This is the pressing plate of a screed levelling machine. It turns flat on semi-dry sand and cement, compacts it and leaves the finished surface. Yearly quantity: 100.

Datum: the shoulder of the upright spindle that drives it.
- The spindle's end below the shoulder is 16 mm in diameter and 30 mm long, with a 6 mm cross hole 10 mm down. The pin for it is 50 mm long.
- The working face lies 59.5 mm below the shoulder.
- It should knead as it turns, with a throw of 0.5 to 1 mm.
- A fixed plate stands 67.7 mm behind the axis. A bearing housing begins 30 mm above the shoulder.
- Speed is 500 rpm, torque up to 4 N m, and the screed pushes up with 100 N.
- Screed mustn't cling to it. A yard changes it with a hammer and a punch.

Cement sticks to bare metal and attacks aluminium, so I turn this from acetal copolymer rod, which releases screed and stands the alkali. The homopolymer doesn't stand it.

The diameter is 128 mm. The bore lies 0.8 mm off centre, which makes the kneading throw, and the rim then still passes the fixed plate by 2.9 mm. At 0.75 kg and 500 rpm the imbalance is 0.75 x 0.0008 x 52.4² = 1.6 N, nothing for the bearings.

A solid drum would be needlessly heavy. A ring-shaped hollow 42 mm deep leaves a 9 mm wall, a 50 mm hub and a 25.5 mm base with plenty to wear.

The bore is 16 mm across and 31 mm deep, so the hub seats on the spindle's shoulder and not on its tip. A 6 mm hole runs through wall and hub, and the pin is driven in and out from outside. At 4 N m it presses on the acetal with about 1.2 MPa.

The lower edge is rounded to 4 mm, so that it rides over screed and doesn't cut in.

CAD program (CadQuery, mm):

```python
"""Rear drum. The pressure plate. Its bore lies off centre, so that it kneads the screed as it turns.

z points up, with the spindle's shoulder at z = 60. The drum's own axis is at x = 0, the spindle's at x = 0.8.
"""

import cadquery as cq

LEAD_IN = 0.5
SPINDLE_END_D = 16
SPINDLE_END_L = 30
DRUM_HUB_D, DRUM_HUB_TOP, DRUM_PIN_D, DRUM_PIN_Z, DRUM_POCKET = 50, 60, 6, 50, 42
REAR_DRUM_D = 128
REAR_DRUM_LOW = 0.5
REAR_DRUM_TOP = 68
REAR_DRUM_BORE = 110
ECCENTRIC = 0.8

floor = REAR_DRUM_TOP - DRUM_POCKET
drum = (
    cq.Workplane("XY", origin=(0, 0, REAR_DRUM_LOW))
    .circle(REAR_DRUM_D / 2)
    .extrude(REAR_DRUM_TOP - REAR_DRUM_LOW)
    .faces("<Z").edges().fillet(4)
    .faces(">Z").edges().fillet(2)
)
pocket = (
    cq.Workplane("XY", origin=(0, 0, floor))
    .circle(REAR_DRUM_BORE / 2)
    .extrude(DRUM_POCKET)
)
hub = (
    cq.Workplane("XY", origin=(0, 0, floor))
    .circle(DRUM_HUB_D / 2)
    .extrude(DRUM_HUB_TOP - floor)
)
drum = drum.cut(pocket).union(hub)

drum = (
    drum.copyWorkplane(cq.Workplane("XY", origin=(ECCENTRIC, 0, DRUM_HUB_TOP)))
    .cskHole(SPINDLE_END_D, SPINDLE_END_D + 2 * LEAD_IN, 90, depth=SPINDLE_END_L + 1)
)

# the pin is driven in through the wall
pin_hole = (
    cq.Workplane("YZ", origin=(0, 0, DRUM_PIN_Z))
    .circle(DRUM_PIN_D / 2)
    .extrude(REAR_DRUM_D, both=True)
)

result = drum.cut(pin_hole)
```
